Pressing this button switches a pocket quadcopter on and off through a small board switch under the cover, which needs 1.6 N and 0.25 mm of travel. Heights count from the ground on the button's axis: the switch's top is at z 21.5; the cover has a round collar of 6.2 mm bore whose lower edge is at z 24.6, and its outer surface there is at z 27 and slopes by about 14°; a seat with a 1.4 mm peg faces down at z 24.3, 9 mm toward the nose. It must not fall out, rattle or turn, and 200,000 are made a year.

A loose cap could turn, which would spoil its sloping top, and it could rattle. So cap and spring are one ABS moulding.

The cap is 5.8 mm across, 0.2 mm clear in the collar, and its top is cut at 12° to sit just proud of the cover. A 7.4 mm flange under the collar keeps it in, with 0.3 mm between them.

A leaf 2 mm wide and 1 mm thick runs from the flange to a lug on the peg, which is heat-staked. About 3.5 mm of it is free to bend. With E = 2,300 MPa, 0.25 mm at the cap takes about 0.9 N and stresses the leaf's root to 0.9 x 7.2 / 0.33 = 20 MPa. The finger then feels some 2.5 N in all.

A 1.6 mm stem reaches down to the switch. The cap is hollow around it, which spares the visible top a solid lump. But the stem is still 1.7 mm thick where it meets the top, and the top there is 1.7 mm thick too. Behind a visible face a pin should have at most some 60% of the wall, here 1 mm, so a shallow sink mark over the stem is likely. Before the mould is cut, the stem must become a blade, 1.6 mm wide and 1 mm thick at its root.

The model, in CadQuery:

```python
"""Button."""

import cadquery as cq

WALL = 1
PEG_D = 1.4
BUTTON_D = 5.8
BUTTON_Z = 27.3
BUTTON_TILT = 12
BUTTON_FLANGE_D = 7.4
BUTTON_FLANGE_Z = 23.3
STEM_D = 1.6
LEAF_L, LEAF_W, LEAF_LUG_D = 9, 2, 3.6  # the button hangs on a leaf, whose end is staked to the cover
BOARD_T, BOARD_Z = 0.8, 16.4
BOARD_TOP = BOARD_Z + BOARD_T
SWITCH_H = 4.3


def cone(r1, r2, height, z):
    return cq.Workplane(obj=cq.Solid.makeCone(r1, r2, height, pnt=cq.Vector(0, 0, z)))


leaf = (
    cq.Workplane("XY", origin=(0, 0, BUTTON_FLANGE_Z))
    .circle(BUTTON_FLANGE_D / 2)
    .extrude(WALL)
    .moveTo(0, -LEAF_L / 2)
    .rect(LEAF_W, LEAF_L)
    .extrude(WALL)
    .moveTo(0, -LEAF_L)
    .circle(LEAF_LUG_D / 2)
    .extrude(WALL)
    .edges("|Z")
    .filter(lambda e: abs(abs(e.Center().x) - LEAF_W / 2) < 0.01)
    .fillet(0.5)
    .moveTo(0, -LEAF_L)
    .circle(PEG_D / 2 + 0.05)
    .cutBlind(WALL)
)

above = (
    cq.Workplane("XY", origin=(0, 0, BUTTON_Z))
    .transformed(rotate=(-BUTTON_TILT, 0, 0))
    .box(10, 10, 5, centered=(True, True, False))
)
cap = (
    cone(BUTTON_D / 2, BUTTON_D / 2 - 0.07, 6, BUTTON_FLANGE_Z)
    .cut(above)
    .faces(">Z")
    .edges()
    .fillet(0.4)
)

hollow = cone(BUTTON_D / 2 - WALL, BUTTON_D / 2 - WALL - 0.05, 2.3, BUTTON_FLANGE_Z)
stem = cone(STEM_D / 2, STEM_D / 2 + 0.08, 4.6, BOARD_TOP + SWITCH_H)  # stem onto the switch

result = leaf.union(cap).cut(hollow).union(stem)
```
